Eight rollers per dock, 480 a year, carry two folding roof leaves. Half of them, at the leaves' free edges, run inside a channel with 16 mm between its flanges; the others, beside the folds, land on top of the same channel when the roof shuts.

Each turns on a shoulder screw in the leaf's rib: shoulder 6 mm in diameter and 8 mm long, head 10 mm in diameter and 4.5 mm high. From the rib's face, the channel begins at 1 mm, and the ends of its fixing studs stand at 15 mm.

Reckon with 40 N on one roller and 465 mm of travel each way, thirty times a day. Rain, dust and frost reach it. Nobody will come to grease it, and it shouldn't rattle.

No grease and wet surroundings point to acetal, running straight on the stainless screw. Pressure in the bore is only 40 / (6 × 7.6) = 0.9 MPa, so a ball bearing would add cost and something to rust.

The roller is turned from bar, 15.5 mm in diameter. That leaves 0.5 mm in the 16 mm channel: it can only touch one flange at a time, so it rolls, yet has little room to rattle.

It's 11.8 mm wide. The 6.1 mm bore is 7.6 mm long, 0.4 mm less than the shoulder, so tightening the screw can't clamp it. A 10.5 mm counterbore takes most of the screw's head. The head ends 12.5 mm from the rib, 2.5 mm short of the studs. Chamfers of 0.5 mm on both rims help it into the channel.

The part in FreeCAD (millimetres):

```python
"""Roller."""

import FreeCAD as App
import Part
from FreeCAD import Vector

ROLLER_D = 15.5
ROLLER_W = 11.8


def turned(profile):
    """A profile of (radius, z) revolved about z."""
    points = [Vector(r, 0, z) for r, z in profile]
    section = Part.Face(Part.makePolygon(points + points[:1]))
    return section.revolve(Vector(0, 0, 0), Vector(0, 0, 1), 360)


ROLLER = [(3.05, 0), (ROLLER_D / 2 - 0.5, 0), (ROLLER_D / 2, 0.5), (ROLLER_D / 2, ROLLER_W - 0.5), (ROLLER_D / 2 - 0.5, ROLLER_W), (5.25, ROLLER_W), (5.25, 7.6), (3.05, 7.6)]

result = turned(ROLLER)
Part.show(result)
```
